Please design the elevator for a 580 mm model plane: one piece across the whole tail, light above all, since it sits over 250 mm behind the balance point.

Datum is the middle of the hinge line, which lies in the tailplane's underside; tape joins the two from below. The tailplane is 2 mm thick and 220 mm wide, and its rear edge stops 0.5 mm ahead of the line. Its outline should run on into yours, to 20.5 mm behind the line in the middle 24 mm and 13 mm at the tips.

A horn hangs below, 4.6 mm right of the middle. Its spike is 4 x 3 mm and 3 mm long, from 5.5 to 9.5 mm behind the line. The rudder's lower corner hangs 13 mm above the line and 7 mm behind it.

Travel is 25° each way, with about 5 mN m of air load. The top should look ribbed. 30,000 a year.

Ribs on top mean moulding, and low mass means the thinnest plate that our foam will fill, so I choose 3.1 mm. Flat 2 mm sheet would be lighter but can't carry the ribs.

The hinge is in the lower face, so the upper front edge closes on the tailplane as the elevator rises. I leave the lowest 1 mm blunt and lean the rest back 30°, enough for 25° of travel. The mould parts along that blunt edge.

In plan it continues the tailplane: straight across the middle, then tapering to the tips, with the rear corners rounded to 6 mm. Twenty-nine flutes at 7 mm pitch start 4 mm behind the hinge and reach 0.4 mm deep at the trailing edge. They leave 2.7 mm there, which the first shots have to prove. One slot, 4.2 x 3.1 mm, goes through the plate for the horn's spike and its glue.

CAD program (FreeCAD, mm):

```python
"""Elevator, drawn where it sits in the aircraft: x forward, y to the left, z up. The brief's datum, the middle of the hinge line, is at (-280, 0, -7.1)."""

import math
import FreeCAD as App
import Part
from FreeCAD import Vector

GLUE = 0.05
SPAN = 580
HINGE_GAP, HINGE_LAND, BEVEL = 0.5, 1, 30  # each side of a hinge line; blunt edge; relief angle
RIB_PITCH, RIB_R, RIB_DEPTH, RIB_START = 7, 1.5, 0.4, 5  # corrugation of ailerons and elevator
TAIL_Z = -7.1
ELEVATOR_X = -280
TAILPLANE, TAIL_ROUND = [(12, -241.5, -300.5), (110, -255.5, -293)], (9, 6)  # y, leading edge, trailing edge; the tip's corners
ELEVATOR_T = 3.1
ELEVATOR_RIBS = 29
SPIKE_X = (-9.5, -5.5)
SPIKE_W = 3
ELEVATOR_HORN_Y = -4.6


def tan(angle):
    return math.tan(math.radians(angle))


ELEVATOR_HINGE = Vector(ELEVATOR_X, 0, TAIL_Z)
ELEVATOR_HORN = ELEVATOR_HINGE + Vector(0, ELEVATOR_HORN_Y, 0)


def block(x, y, z):
    """A box between pairs of x, y and z."""
    return Part.makeBox(abs(x[1] - x[0]), abs(y[1] - y[0]), abs(z[1] - z[0]), Vector(min(x), min(y), min(z)))


def prism(corners, along):
    return Part.Face(Part.makePolygon(corners + corners[:1])).extrude(along)


def corrugation(start, end):
    """One flute, from a point on a surface to a point beyond its trailing edge."""
    axis = end - start
    base = start + Vector(0, 0, RIB_R - RIB_DEPTH)
    cone = Part.makeCone(RIB_R - RIB_DEPTH / 2, RIB_R, axis.Length, base, axis)
    return cone.rotated(base, axis, 180)  # the seam goes on top, clear of the surface


def horn_slot():
    return block((SPIKE_X[0] - 0.1, SPIKE_X[1] + 0.1), (-SPIKE_W / 2 - GLUE, SPIKE_W / 2 + GLUE), (-1, 8))


def tail_plan(thickness):
    """Tailplane and elevator in one, seen from above."""
    (root, front, back), (tip, tip_front, tip_back) = TAILPLANE
    half = [(front, root), (tip_front, tip), (tip_back, tip), (back, root)]
    outline = half + [(x, -y) for x, y in reversed(half)]
    plate = prism([Vector(x, y, TAIL_Z) for x, y in outline], Vector(0, 0, thickness))
    for corner_x, radius in zip((tip_front, tip_back), TAIL_ROUND):
        corners = [e for e in plate.Edges
                   if abs(e.CenterOfMass.x - corner_x) < 1e-3 and abs(abs(e.CenterOfMass.y) - tip) < 1e-3
                   and abs(e.BoundBox.ZLength - thickness) < 1e-3]
        plate = plate.makeFillet(radius, corners)
    return plate


(root, _, back), (tip, _, tip_back) = TAILPLANE
top, flutes = TAIL_Z + ELEVATOR_T, []
for k in range(ELEVATOR_RIBS):
    y = (k - (ELEVATOR_RIBS - 1) / 2) * RIB_PITCH
    edge = back + (tip_back - back) * max(abs(y) - root, 0) / (tip - root)
    flutes.append(corrugation(Vector(ELEVATOR_X - RIB_START + 1, y, top), Vector(edge - 1, y, top)))
lean = (ELEVATOR_T + 1 - HINGE_LAND) * tan(BEVEL)
relief = [(60, -1), (-HINGE_GAP, -1), (-HINGE_GAP, HINGE_LAND), (-HINGE_GAP - lean, ELEVATOR_T + 1), (60, ELEVATOR_T + 1)]

elevator = tail_plan(ELEVATOR_T)
elevator = elevator.cut(prism([ELEVATOR_HINGE + Vector(x, -SPAN / 4, z) for x, z in relief], Vector(0, SPAN / 2, 0)))
elevator = elevator.cut(flutes)
elevator = elevator.cut(horn_slot().translated(ELEVATOR_HORN))

result = elevator
Part.show(result)
```
